The leads of a slider's motor leave through a 2 mm sheet end cover, and we need the piece that closes the opening round them. The opening is 23 x 13 with 2 mm corner radii. It is that large because a finished plug, 22 x 11, has to pass through it first.

The leads run in one round sleeve, 8.6 across, through the middle. A cable tie on the sleeve, 10.6 across, with a head that points up and ends 8.8 above the sleeve's middle, sits right behind the piece and leans on it when someone pulls the lead. It must go on after the plug is fitted and come out again for a motor change. Expect dust, some grease, and 5 to 40 °C. 10,000 a year.

It has to stretch over an edge, grip a sleeve and put up with grease, so it is nitrile rubber, pressed in a shut mould. The lips are undercuts, but soft enough to strip out.

A groove 2 wide takes the sheet, between lips that are 1 thick and reach 1 past the opening on every side. The body in the groove is 0.3 larger than the opening in width and in height, so it sits tight and closes the edge against dust. The 8 mm bore squeezes the 8.6 mm sleeve.

The plug is already on the leads, so the piece is slit with a knife from its lower edge to the bore and laid round the sleeve. The opening presses the slit shut. The tie is wider than the bore, but its band alone could follow the rubber out through the 13 high opening. Its head, pointing up, reaches 8.8 - 6.5 = 2.3 past the opening's edge, so a pull on the lead ends on the rubber and the sheet. Check that the head points up before the cover is closed: turned sideways, it stops 2.7 short of the edge and holds nothing. The lips' outer rims are rounded 0.5.

CAD program (CadQuery, mm):

```python
"""Grommet. A knife slit from its lower edge to the bore lets it onto the finished leads; the slit is not drawn."""

import cadquery as cq

END_T = 2
GROMMET_W, GROMMET_H, GROMMET_R = 23, 13, 2  # its opening lets the plug through
GROMMET_LIP, GROMMET_TIGHT, GROMMET_BORE = 1, 0.3, 8

lip = (
    cq.Workplane("XY")
    .workplane(offset=-GROMMET_LIP)
    .rect(GROMMET_W + 2 * GROMMET_LIP, GROMMET_H + 2 * GROMMET_LIP)
    .extrude(GROMMET_LIP)
    .edges("|Z")
    .fillet(GROMMET_R + GROMMET_LIP)
    .faces("<Z")
    .edges()
    .fillet(0.5)
)

grommet = (
    cq.Workplane("XY")
    .rect(GROMMET_W + GROMMET_TIGHT, GROMMET_H + GROMMET_TIGHT)
    .extrude(END_T)
    .edges("|Z")
    .fillet(GROMMET_R + GROMMET_TIGHT / 2)
    .union(lip)
    .union(lip.mirror("XY", (0, 0, END_T / 2)))
    .faces(">Z")
    .workplane(origin=(0, 0, 0))
    .hole(GROMMET_BORE)
)

result = grommet
```
